Please design the member under our trolley that holds its docking parts. Datum: the middle of the floor plate, y to the rear, heights from the shop floor.

It is welded to the floor plate's underside at height 48 and must stay at least 15 above the floor. It carries two upright steel sockets, 47.7 in diameter and 30 tall, at y = 20 and −200, and a guide, 24 in diameter and 30 tall, at y = 243. All three are welded in, centred at height 33. An M12 lock screw runs along y at that height; its head ends at y = 272 and is turned with a key from the rear. Two M12 × 1 sensors come in from the +x side. The one at y = 20 screws into the socket, the one at y = 263 needs a thread here.

A floor stud pulls the rear socket down with up to 5 kN. The part gets wet.

A closed box section gives each socket two walls to be welded to, which holds it upright, and leaves a free way for the lock screw inside. Standard 100 × 30 × 3 tube in S235 matches the 30 mm sockets and ends 18 mm above the floor. It is sawn to 551 mm, from y = −250 to 301, and its open rear end lets the key in.

The seats are milled through both walls: 48 mm for the sockets and 24.3 mm for the guide, 0.3 mm over each piece for welding. The 5 kN shears two walls round a socket: 5,000 / (2 × π × 48 × 3) = 5.5 MPa. Bending governs, since each wall carries its 2,500 N across to the side walls. Reckoned as a round plate of radius 47 mm about a stiff hub of 24 mm, a wall sees 0.39 × 2,500 / 3² = 108 MPa with its rim held stiffly, and 0.73 × 2,500 / 3² = 203 MPa with its rim free to turn. S235 yields at 235 MPa, so the 3 mm wall holds, but a thinner one shouldn't be taken on the strength of the shear alone.

In the +x wall, a 12.5 mm hole at y = 20 lets the sensor pass to its socket, and the hole at y = 263 is threaded. The seats are chamfered 0.5 mm outside, the sawn ends broken 0.3 mm by hand. As S235 rusts in the wet, the tube is painted black after welding, with the threads and the sockets' bores masked, since the floor studs fit the bores too closely for a coat of paint.

The model, in build123d:

```python
"""Dock tube. z = 0 is its mid-height, 33 above the shop floor; x and y start from the middle of the floor plate."""

from build123d import *

PLATE_BREAK, HAND_BREAK = 0.5, 0.3  # cut edges are broken: at the milled seats by the chamfer mill, at the sawn ends by hand
DOCK_W, DOCK_H, DOCK_T, DOCK_R, DOCK_END = 100, 30, 3, 6, 301
DOCK_FRONT = -250
DOCK_STUDS = (20, -200)
DOCK_SEAT = 48
WELD_PLAY = 0.3
LOCK_L = 240
GUIDE_Y = 243
GUIDE_BAR = 24
SENSOR_D = 12
LOCK_Y = DOCK_STUDS[0] + LOCK_L
SENSOR_Y = (DOCK_STUDS[0], LOCK_Y + 3)


def rims(faces, count=1):
    """The edges of each face's longest wires."""
    return [edge for face in faces for wire in face.wires().sort_by(SortBy.LENGTH)[-count:] for edge in wire.edges()]


DOCK_SEATS = [*((DOCK_SEAT, y) for y in DOCK_STUDS), (GUIDE_BAR + WELD_PLAY, GUIDE_Y)]
SENSOR_HOLES = [(d, Pos(DOCK_W / 2, y) * Rot(0, 90, 0)) for d, y in zip((SENSOR_D + 0.5, SENSOR_D), SENSOR_Y)]

with BuildPart() as tube:
    with BuildSketch(Plane.XZ.offset(-DOCK_END)):
        RectangleRounded(DOCK_W, DOCK_H, DOCK_R)
        RectangleRounded(DOCK_W - 2 * DOCK_T, DOCK_H - 2 * DOCK_T, DOCK_R - DOCK_T, mode=Mode.SUBTRACT)
    extrude(amount=DOCK_END - DOCK_FRONT)
    chamfer(rims(tube.faces().filter_by(Plane.XZ), 2), HAND_BREAK)
    for d, y in DOCK_SEATS:
        with Locations((0, y)):
            Hole(d / 2)
    chamfer([edge for face in tube.faces().filter_by(Plane.XY) if abs(face.center().Z) > DOCK_H / 2 - 1 for wire in face.inner_wires() for edge in wire.edges()], PLATE_BREAK)
    for d, at in SENSOR_HOLES:
        with Locations(at):
            Cylinder(d / 2, 2 * DOCK_T + 4, mode=Mode.SUBTRACT)

result = tube.part
```
